Two such blades make a propeller that turns clockwise, seen from above, on a small drone. A blade must swing back when it hits something, and spin must straighten it again.

- Pivot: a steel shoulder 4 mm across, upright, 6.5 mm from the rotor's axis. The gap for the blade's root is 4.1 mm high.
- The motor shaft's head, 3.8 mm across, stands on the rotor's axis beside the root.
- The propeller must stay within 85 mm of its axis.
- Hover: 1.35 N from the pair at 8,750 rpm, for about 0.016 N m. The pair must bear 4 N of thrust.
- At 16,000 rpm the blade pulls on its pivot with about 150 N.
- The maker's moulds do not fill edges thinner than 0.4 mm.
- Outdoor use with dew and knocks; 20,000 a year.

The pull of 150 N and the thin section call for a stiff, strong plastic: PA6 with 30% glass, injection moulded. The gate is at the root, so the fibres lie along the blade.

The root is an eye 8.8 mm across and 3.9 mm high, bored 4.2 mm: 0.2 mm of play both ways lets it swing. Its back is cut 0.5 mm flat, so the gate's mark stays clear of the shaft's head. Next to the eye the blade has about 12 mm² of section, so the pull gives some 12 MPa.

The tip is 62.5 mm from the pivot, 69 mm from the rotor's axis. The pitch angle falls from 22° near the root to 11° at the tip, because the tip moves faster. The chord is widest, about 19 mm, 28 mm out.

The section has 4% camber and a round nose. Measured upright, it stays at least 0.9 mm thick almost to the rear, then tapers over 1.2 mm to 0.5 mm. The blade slopes: where its pitch is 22°, the rear edge is 0.46 mm thick, square to its underside. With 0.4 mm upright it would be only 0.38 mm there, which is 0.02 mm less than the mould fills.

The model, in FreeCAD:

```python
"""Clockwise blade. The origin is on the pivot's axis, at the underside of the eye; the blade points along +X, away from the rotor's axis."""

import math
import FreeCAD as App
import Part
from FreeCAD import Vector

EYE_D = 8.8
EYE_H = 3.9
PIVOT_D = 4
PIVOT_PLAY = 0.2
GATE_FLAT = 0.5  # at the back of the eye: the gate's vestige stays inside the rim, clear of the shaft's head
CAMBER, CREST = 0.04, 0.45  # the camber and its place, as shares of the chord
LEAST_T, TAPER_L, TRAILING_EDGE = 0.9, 1.2, 0.5  # a blade stays thick enough to fill until a short taper to its trailing edge; both thicknesses are upright, and less square to the slope
BLADE = [(2.8, 6, 0, 2.4, 1.6), (6, 8.5, 15, 2.1, 1.6), (10, 14, 21, 1.8, 1.6), (17, 18.5, 22, 1.6, 1.6), (28, 19, 19, 1.5, 1.7),
         (41, 16.5, 15.5, 1.3, 2), (53, 13.5, 13, 1.1, 2.4), (59.5, 10.5, 12, 1, 2.6), (62.5, 5.5, 11, 0.9, 2.7)]


def even(rows, count):
    """Rows at even steps, on curves that pass through the given ones and never overshoot them."""
    steps = [math.hypot(b[0] - a[0], b[1] - a[1]) for a, b in zip(rows, rows[1:])]
    rates = [[(v - u) / h for u, v in zip(a, b)] for a, b, h in zip(rows, rows[1:], steps)]
    slopes = [rates[0], *([2 * p * q / (p + q) if p * q > 0 else 0 for p, q in zip(a, b)] for a, b in zip(rates, rates[1:])), rates[-1]]
    out = []
    for i in range(count):
        s, k = i * sum(steps) / (count - 1), 0
        while k < len(steps) - 1 and s > steps[k]:
            s, k = s - steps[k], k + 1
        t, h = s / steps[k], steps[k]
        out.append([(1 + 2 * t) * (1 - t) ** 2 * a + t * (1 - t) ** 2 * h * p + t * t * (3 - 2 * t) * b + t * t * (t - 1) * h * q
                    for a, b, p, q in zip(rows[k], rows[k + 1], slopes[k], slopes[k + 1])])
    return out


def blade_edges(hand):
    """Trailing and leading edge, and the thickness between them, at each station of a blade; hand 1 turns anticlockwise."""
    for x, chord, pitch, thick, z in even(BLADE, 16):
        half = Vector(0, hand * math.cos(math.radians(pitch)), math.sin(math.radians(pitch))) * (chord / 2)
        yield Vector(x, 0, z) - half, Vector(x, 0, z) + half, thick


def mean_line(trail, nose):
    """The control points of a section's cambered mean line, from the nose to where the taper starts."""
    chord = trail - nose
    return nose, nose, nose + chord * CREST + Vector(0, 0, 2 * CAMBER * chord.Length), trail - chord * (TAPER_L / chord.Length) + Vector(0, 0, 4 * CAMBER * TAPER_L)


hand = -1

least, land = Vector(0, 0, LEAST_T / 2), Vector(0, 0, TRAILING_EDGE / 2)
sections = []
for trail, nose, thick in blade_edges(hand):  # a cambered aerofoil with a round nose
    _, _, crest, heel = mean_line(trail, nose)
    swell = Vector(0, 0, 0.6 * thick)
    foil = Part.BSplineCurve()
    foil.buildFromPolesMultsKnots([heel + least, crest + swell, nose + swell, nose - swell, crest - swell, heel - least],
                                  [4, 2, 4], [0, 1, 2], False, 3)
    tail = Part.makePolygon([heel - least, trail - land, trail + land, heel + least])
    sections.append(Part.Wire([foil.toShape(), *tail.Edges]))
blade = Part.makeLoft(sections, True, False, False, 8)

eye = Part.makeCylinder(EYE_D / 2, EYE_H)
eye = eye.makeFillet(0.4, [e for e in eye.Edges if isinstance(e.Curve, Part.Circle)])
eye.rotate(Vector(0, 0, 0), Vector(0, 0, 1), 180)  # the seam goes to the back, where the flat removes it
eye = eye.cut(Part.makeBox(EYE_D / 2, EYE_D, EYE_H, Vector(GATE_FLAT - EYE_D, -EYE_D / 2, 0)))
eye = eye.cut(Part.makeCylinder((PIVOT_D + PIVOT_PLAY) / 2, EYE_H))

result = eye.fuse(blade)
Part.show(result)
```
